In a small gearbox, a hardened pin of 2.00 mm carries two steel-hubbed gears. Each end of the pin stands in a boss of glass-filled nylon, and this part goes between pin and nylon.

- Boss: 6.2 mm outside diameter; its seat can be up to 1.7 mm deep and will be moulded to suit.
- Pin: must slide in by hand at assembly, yet stand straight.
- Load: up to 90 N sideways at the more heavily loaded end when the gearbox stalls. The nylon should see no more than about 20 MPa.
- The end of a gear's hub, about 4 mm across, may rub on the exposed face, which must keep it off the nylon.
- Greased. Two in each gearbox, 200,000 a year.

Straight in the nylon, a 2 mm pin would press with some 32 MPa over the 1.4 mm that really bears. Doubling the diameter halves that: at 4.04 mm outside, 90 N gives about 16 MPa. The boss still has 1.1 mm of wall round it.

Brass bar is turned and the bore reamed to 2.01 mm, a sliding fit that keeps the pin upright. The outside is meant for a 4.00 mm seat, so 0.04 mm of press holds it; nylon needs more interference than metal would.

It is 1.8 mm long, which leaves 0.1 mm standing out of the seat, so that a gear's hub rubs on brass. The inner end has a 0.15 mm chamfer to start the press, and both ends of the bore have a lead-in of the same size. The same bush serves both ends of the pin.

CAD program (FreeCAD, mm):

```python
"""Pin bush."""

import FreeCAD as App
import Part
from FreeCAD import Vector

edge_break = 0.15
nylon_press = 0.04  # interference of fits in mouldings
centre_pin = (2, 13.8)
pin_slip = 0.01
bush_seat_d = 4
bush_length = 1.8
bush_d = bush_seat_d + nylon_press


def bore(d, z0, z1):
    """A through bore with a lead-in at both ends."""
    r = d / 2
    hole = Part.makeCylinder(r, z1 - z0, Vector(0, 0, z0))
    lower = Part.makeCone(r + edge_break, r, edge_break, Vector(0, 0, z0))
    upper = Part.makeCone(r, r + edge_break, edge_break, Vector(0, 0, z1 - edge_break))
    return hole.multiFuse([lower, upper]).removeSplitter()


bush = Part.makeCylinder(bush_d / 2, bush_length)
bottom_edge = [e for e in bush.Edges if e.BoundBox.ZMax < bush_length / 2]
bush = bush.makeChamfer(edge_break, bottom_edge)
bush = bush.cut(bore(centre_pin[0] + pin_slip, 0, bush_length)).removeSplitter()

result = bush
Part.show(result)
```
